Two uprights of a lift frame need joining at the top, and the joining piece also carries the plate that holds the ball screw's upper bearing. Take the ball screw's axis as datum, x across, y to the rear.

The uprights are 60 × 120 tubes, long side along y, centred at x ±123, y −64, with level tops. Two rail beds run up past the tie; their front faces lie at y −4, from x 105 to 140 and from −135 to −100, and they should be tied in as well.

The bearing plate lies on top, from y −81 rearward, with M8 screws at x ±68, y −67 and −25, and 6 mm dowels at x ±68, y −46. When the lift hits its top buffers, they push that plate up with 12 kN at y +33.

During assembly the nut's bracket is lowered past the tie: 90 wide, reaching 42 in front of the axis. Cable ducts begin at x ±183. A limit sensor is screwed flat on the outer face of the tube at x +123, from y −58 rearward, with its top 1 mm below the tube's. We build 150 a year.

One flat piece can close the frame and carry the bearing plate, so I laser-cut it from 15 mm S235 and weld it on the uprights. It stands 7 mm past the tubes at the sides and in front, which gives the weld a ledge. On the outer face of the tube at x +123 this weld ends at y −65, because further back its bead would lie where the limit sensor seats. The rear edge is straight at y −4, where the rail beds are welded to it.

A notch 100 wide, reaching 50 in front of the screw's axis, lets the nut's bracket down with 5 mm at each side and 8 in front.

The buffers' 12 kN tries to lift the bearing plate about its front edge. With that edge 81 in front of the axis, the rear M8 screws see about 11 kN each, so they need real thread, and the 15 mm plate has room for it.

The M8 threads and 6 mm dowel holes are made after welding, measured from the rail beds, so that the top bearing lines up with the rails.

CAD program (FreeCAD, mm):

```python
"""Frame tie. The ball screw's axis is at x = 0, y = 945; the tie's underside is z = 0."""

import FreeCAD as App
import Part
from FreeCAD import Vector

ARM_Y = 1095
COLUMN_W = 160
CARRIAGE_T = 14.5
CARRIAGE_Y = ARM_Y - COLUMN_W / 2 - CARRIAGE_T
GUIDE_H = 45
RAIL_Y = CARRIAGE_Y - GUIDE_H
BED_T = 14.5
UPRIGHT = (60, 120)
UPRIGHT_X = 123
UPRIGHT_Y = RAIL_Y - BED_T - UPRIGHT[1] / 2
FRAME_T = 15
SCREW_Y = 945
TIE_SCREWS, TIE_DOWELS = ([(x, y) for x in (-68, 68) for y in places] for places in ((878, 920), (899,)))


def prism(points, z0, z1, radius=0):
    corners = [Vector(x, y, z0) for x, y in points]
    face = Part.Face(Part.makePolygon(corners + corners[:1]))
    solid = face.extrude(Vector(0, 0, z1 - z0))
    if radius:
        upright_edges = [e for e in solid.Edges if abs(e.CenterOfMass.z - (z0 + z1) / 2) < 1e-6]
        solid = solid.makeFillet(radius, upright_edges)
    return solid


def holes(d, depth, at):
    return [Part.makeCylinder(d / 2, depth + 2, Vector(x, y, -1)) for x, y in at]


def make_frame_tie():
    x, front, rear = UPRIGHT_X + UPRIGHT[0] / 2 + 7, UPRIGHT_Y - UPRIGHT[1] / 2 - 7, RAIL_Y - BED_T
    tie = prism([(-x, front), (x, front), (x, rear), (50, rear), (50, SCREW_Y - 50), (-50, SCREW_Y - 50), (-50, rear), (-x, rear)], 0, FRAME_T, 6)
    return tie.cut(holes(8, FRAME_T, TIE_SCREWS) + holes(6, FRAME_T, TIE_DOWELS))


result = make_frame_tie()
Part.show(result)
```
